Behind the winding of a three-phase motor, this conductor spreads one phase from its supply lead to two pairs of coils.

- It lies in a groove of a moulded plastic carrier. Mean radius 51.8, width 1.2, depth 3. The next phase lies at radius 49.2.
- A bridge interrupts the groove. Taking its middle as 0° and counting anticlockwise, seen from above, the groove runs from 2.5° to 357.5°.
- Coil wires, 0.9 mm, arrive from inside at 93° and 273°. They cross the carrier's ribs, which are level with the top of the groove.
- The supply lead, with 1.5 mm² of copper, leaves inwards at 163°.
- The wires are laid in from above and fused between two electrodes.
- Room above the groove's floor: 7 mm.
- Current: 9.4 A continuous, 29 A peak, shared equally by the two pairs. Surroundings up to 105 °C.
- 3,000 a year.

Current sets the section and the wires set the shape. A copper strip 1 mm thick stands on edge, 2 mm high, so it has 2 mm². The lead comes in between the coils, and each way round carries half: 4.7 / 2 = 2.4 A/mm², which stays cool.

The ring spans 354°. The bridge in the groove fits its gap and fixes its angle, so the wires always meet their places.

At each wire the strip rises into a fork, 6 mm high with 1 mm prongs. The slot's floor is 4 mm up, 1 mm above the ribs, so a wire crosses the neighbouring groove without touching its conductor. The electrodes reach the prongs freely. Slots are 1 mm wide for the coil wires and 1.6 for the lead.

The flat strip with its forks is laser cut, about 320 mm long, and then rolled round. At 3,000 a year this needs no press tool.

The part in build123d (millimetres):

```python
"""Bus ring U.

z = 0 is the groove's floor. The ring starts on +x, 3° past the bridge's middle, and runs anticlockwise seen from above.
BUS_GAP_ANGLE, LEAD_ANGLES and COIL_ENDS count from the motor's own zero, where the bridge's middle is at 255°.
"""

import math
from build123d import *

SLOTS = 12
BUS_T = 1
BUS_H = 2
BUS_R, BUS_ARC, BUS_GAP_ANGLE = {"star": 40.5, "W": 46.6, "V": 49.2, "U": 51.8}, 354, 255
FORK_H, FORK_DEPTH, FORK_PRONG, COIL_FORK_W, LEAD_FORK_W = 6, 2, 1, 1, 1.6  # forks stand clear of the ribs: a wire is laid in, and fused between two electrodes
COIL_END_ANGLE = 12
LEAD_ANGLES = {"U": 58, "V": 66, "W": 74}


def contour(points, bore=False):
    """The (radius, z) corners of a turned contour, with its chamfers worked in."""
    line = [Vector(p[0] / 2, p[1]) for p in points]
    face = Vector(1 if bore else -1, 0)
    around = [line[0] + face, *line, line[-1] + face]
    corners = []
    for before, corner, after, (_, _, *edge) in zip(around, line, around[2:], points):
        corners += [corner + (v - corner).normalized() * edge[0] for v in (before, after)] if edge else [corner]
    return [(c.X, c.Y) for c in corners]


def section(outside, bore=None, radius=0):
    """The half section of a turned shape, to revolve about z; radius rounds all its corners."""
    bore = bore or [(0, outside[0][1]), (0, outside[-1][1])]
    corners = list(dict.fromkeys(contour(outside) + contour(bore, True)[::-1]))
    with BuildSketch(Plane.XZ) as half:
        with BuildLine():
            Polyline(*corners, close=True)
        make_face()
        if radius:
            fillet(half.vertices(), radius)
    return half.sketch


def tube(bore, outside, length, edge=0):
    """The half section of a plain ring."""
    broken = (edge,) if edge else ()
    return section([(outside, 0, *broken), (outside, length, *broken)], [(bore, 0, *broken), (bore, length, *broken)])


COIL_ENDS = [end for pair in range(SLOTS // 2) for end in (("UVW"[pair % 3], 720 / SLOTS * pair - COIL_END_ANGLE), ("star", 720 / SLOTS * (pair + 0.5) + COIL_END_ANGLE))]
BUS_START_ANGLE = BUS_GAP_ANGLE + (360 - BUS_ARC) / 2


def forks(name):
    """The forks of this ring: degrees from its start, and the width of the slot."""
    ends = [(angle, COIL_FORK_W) for ring, angle in COIL_ENDS if ring == name] + [(angle, LEAD_FORK_W) for ring, angle in LEAD_ANGLES.items() if ring == name]
    return sorted(((angle - BUS_START_ANGLE) % 360, width) for angle, width in ends)


name = "U"

radius = BUS_R[name]
with BuildPart() as ring:
    revolve(tube(2 * radius - BUS_T, 2 * radius + BUS_T, BUS_H), Axis.Z, BUS_ARC)
    for angle, width in forks(name):
        span = math.degrees((width + 2 * FORK_PRONG) / radius)
        revolve(Rot(0, 0, angle - span / 2) * tube(2 * radius - BUS_T, 2 * radius + BUS_T, FORK_H), Axis.Z, span)
        with Locations(Rot(0, 0, angle) * Pos(radius, 0, FORK_H)):
            Box(2 * BUS_T, width, 2 * FORK_DEPTH, mode=Mode.SUBTRACT)

result = ring.part
```
